In a plate reader's stage this part rides front to back and carries the whole cross axis, about 1 kg. Millimetres: x right from the chamber's middle, y back from the cross rail's axis.

- Below: two carriages at x −95.5 and 134.5, y −3, M3 threads 20 apart in x, 15 in y.
- Above: cross rail, M3 screws at x −42.5, 7.5, 32.5, 82.5. Its saddle runs 13 above the rail's seat and must stop with its right side at x 92.
- Nut block, M4 threads at x 155 and 173, y 26; motor mount, at x −58, y 24 and 40.
- M4 transport screw at x 174, y −12; M4 cable clip at x −128.5, y 22.
- The chamber is 366 wide and 286 deep inside. Travel is 211, ended by its walls; fully forward, the front wall is at y −21.5.

It works at 37 °C. Build 300 yearly.

Everything bolts to two parallel faces, so a flat plate is enough. I mill it from 6061-T6 and anodise it black, because it moves about in a dark chamber.

Its depth follows from the travel: 286 − 211 = 75 mm. With the front edge at y −21.5, the plate's own edges meet the walls at both ends and no separate stops are needed. It reaches from x −138 to 179, which takes in the cable clip at one end and the transport screw at the other. The corners have a 4 mm radius.

It is 5 mm thick. With 10 N midway between carriages 230 mm apart it sags 10 × 230³/(48 × 69,000 × 781) = 0.05 mm.

The rail, clip and transport screws have threads in the plate. Nut block and motor mount are held from below by M4 screws in countersinks, so nothing hangs under the plate there. For the saddle's stop, a 5.03 mm bore at x 94.5 takes a 5 mm pin, whose side then stands at x 92. Dry, the pin would slip through this bore, so it is glued in with retaining compound.

The part in CadQuery (millimetres):

```python
"""Bridge."""

import cadquery as cq

SIDES = (-1, 1)
CLEAR = {3: 3.4, 4: 4.5}

DOOR_X = 69
ROOM_FRONT = -187
ROOM_BACK = 99
WELL_PITCH = 9
READ_X, READ_Y = DOOR_X - 5.5 * WELL_PITCH, -90  # the optical axis; well A1 stands under it
NEST_Y = READ_Y - 3.5 * WELL_PITCH
RAIL_PITCH = 25
CARRIAGE_HOLES = (15, 20)
Y_TRAVEL, X_TRAVEL = (-144, 67), (-104, 4)
Y_RAIL_X = (READ_X - 115, READ_X + 115)
BRIDGE_T, BRIDGE_X, NECK_L = 5, (-138, 179), 100
BRIDGE_Y = NEST_Y + NECK_L
BRIDGE_FRONT, BRIDGE_BACK = ROOM_FRONT - Y_TRAVEL[0] - BRIDGE_Y, ROOM_BACK - Y_TRAVEL[1] - BRIDGE_Y
BRIDGE_SCREWS = [
    (x + sx * CARRIAGE_HOLES[1] / 2, -3 + sy * CARRIAGE_HOLES[0] / 2)
    for x in Y_RAIL_X
    for sx in SIDES
    for sy in SIDES
]
X_RAIL_SCREWS = [(20 + k * RAIL_PITCH, 0) for k in (-2.5, -0.5, 0.5, 2.5)]
Y_SCREW_X = 164
X_SCREW_Y = 32
BLOCK_SCREWS = [(Y_SCREW_X + s * 9, 26) for s in SIDES]
SADDLE_W = 38
MOUNT_T = 8
MOUNT_X = DOOR_X + X_TRAVEL[0] - SADDLE_W / 2 - MOUNT_T / 2
MOUNT_SCREWS = [(MOUNT_X, X_SCREW_Y + s * 8) for s in SIDES]
STOP_PIN, STOP_SEAT = (DOOR_X + X_TRAVEL[1] + SADDLE_W / 2 + 2.5, 12), 5.03
CLIP_REACH = 9.5
CLIP_SCREW = (-119 - CLIP_REACH, 22)
LOCK = (174, -12)

# the top face lies on XY, under the cross rail
bridge = (
    cq.Workplane("XY")
    .moveTo(sum(BRIDGE_X) / 2, (BRIDGE_FRONT + BRIDGE_BACK) / 2)
    .rect(BRIDGE_X[1] - BRIDGE_X[0], BRIDGE_BACK - BRIDGE_FRONT)
    .extrude(-BRIDGE_T)
    .edges("|Z")
    .fillet(4)
    .pushPoints(BRIDGE_SCREWS)
    .hole(CLEAR[3])
    .pushPoints(X_RAIL_SCREWS)
    .hole(3)
    .pushPoints([CLIP_SCREW, LOCK])
    .hole(4)
    .pushPoints([STOP_PIN])
    .hole(STOP_SEAT)
)

# For ISO 10642 heads, sunk into the underside; y runs backwards on this plane.
underside = cq.Workplane(cq.Plane(origin=(0, 0, -BRIDGE_T), xDir=(1, 0, 0), normal=(0, 0, -1)))
bridge = (
    bridge.copyWorkplane(underside)
    .pushPoints([(x, -y) for x, y in BLOCK_SCREWS + MOUNT_SCREWS])
    .cskHole(CLEAR[4], 2 * 1.13 * 4, 90)
)

result = bridge
```
